A wafer robot's lift drags a flat cable loop, 22 x 4 mm and 370 mm long, and this upright holds its fixed end and lets it unroll against a face. From the mast's axis (x right, y rear) and the base's top face, M5 screws come up through the base at (-85, -100) and (-85, -64), and one comes down through the flange, 587 mm up, at (-85, -100); the loop bends at 42 mm mean radius in the plane y = -84, and its moving end lies on a face at x = 8 that travels from 138 to 488 mm high. Two panel brackets (M4 at y = -102, 168 and 333 mm high) and M3 cable fittings hang on it; the cover's inner corner has 75.5 mm radius about (-48, -48), the air is ISO Class 3, and 300 are needed a year.

One flat upright can carry all of this, so I mill it from 6061 aluminium bar, 587 x 50 x 10 mm. The loop takes 84 mm between the middles of its legs plus its own 4 mm, which puts the inner face at x = 8 - 88 = -80.

The moving end runs from 138 to 488 mm, so the fixed clamp sits half way, at 313 mm. A second pair of clamp holes at 193 mm holds the lines below it. With the lift up, the loop lies on the face for (370 - 132 + 175) / 2 = 206.5 mm above the clamp, so the bar has to back it up to about 520 mm. It then runs on to the flange, where one screw steadies it.

At 10 mm thick, the M5 threads in the ends keep 2.5 mm of metal on either side. Clamp and bracket screws pass through plain holes from the outer side, which is open once the cover is off.

The model, in CadQuery:

```python
"""Cable stay. The loop's fixed end is clamped to it, and the loop unrolls against its face."""

import cadquery as cq

BODY_H = 603
BASE_T = 12
FLANGE_PILOT = 4  # height of the step that the covers close round
CEILING = BODY_H - FLANGE_PILOT
POST_H = CEILING - BASE_T
STAY_SCREW_Y = -100
STAY_Y = -82
STAY_W = 50
STAY_T = 10
STROKE = 350
LOOP_Y = -84
LOOP_STEP = 8  # of hose and motor cables from the loop's middle
LOOP_FOOT_Z = 205
LOOP_END_Z = 150
CLAMP_SCREW_Y = 14
LOOP_PLUG_AT = (-67, -74, 80)
PLUG_BRACKET_SCREWS = (12, 14)  # spacing, height over the shelf
PANEL_FIXING_Y = ((42, 60), (180, 345))  # on the manifold, on the brackets; the cover hides these screws
PANEL_BRACKET_Y = -102  # of its screw in the stay
PITCH = {2: 0.4, 2.5: 0.45, 3: 0.5, 4: 0.7, 5: 0.8, 6: 1, 8: 1.25}
CLEARANCE = {2: 2.4, 2.5: 2.9, 3: 3.4, 4: 4.5, 5: 5.5, 6: 6.6}
BOTH = (-1, 1)


def tap(face, places, m, depth):
    """A blind thread, drilled two pitches deeper."""
    return face.pushPoints(places).cboreHole(m - PITCH[m], m, depth, depth + 2 * PITCH[m])


def on_stay(points):
    """Places (y, z) in the machine, from the middle of the stay's foot."""
    return [(y - STAY_Y, z - BASE_T) for y, z in points]


STAY_CLAMP_HOLES = [(LOOP_Y + side * CLAMP_SCREW_Y, z) for z in (LOOP_FOOT_Z, LOOP_END_Z + STROKE / 2) for side in BOTH]
STAY_BRACKET_HOLES = [(PANEL_BRACKET_Y, z) for z in PANEL_FIXING_Y[1]]
TIE_HOLES = [(LOOP_Y + side * LOOP_STEP, LOOP_FOOT_Z - 80) for side in BOTH]
PLUG_BRACKET_HOLES = [
    (LOOP_PLUG_AT[1] + side * PLUG_BRACKET_SCREWS[0] / 2, LOOP_PLUG_AT[2] + PLUG_BRACKET_SCREWS[1]) for side in BOTH
]

holes = [(0, STAY_SCREW_Y - STAY_Y), (0, STAY_Y - STAY_SCREW_Y)]
stay = cq.Workplane("XY").box(STAY_T, STAY_W, POST_H, centered=(True, True, False))
stay = tap(stay.faces("<Z").workplane(origin=(0, 0, 0)), holes, 5, 11)
stay = tap(stay.faces(">Z").workplane(origin=(0, 0, 0)), holes[:1], 5, 11)
stay = (
    stay.faces(">X")
    .workplane(origin=(0, 0, 0))
    .pushPoints(on_stay(STAY_CLAMP_HOLES))
    .hole(CLEARANCE[3])
    .pushPoints(on_stay(STAY_BRACKET_HOLES))
    .hole(CLEARANCE[4])
    .pushPoints(on_stay(TIE_HOLES + PLUG_BRACKET_HOLES))
    .hole(3)
)

result = stay
```
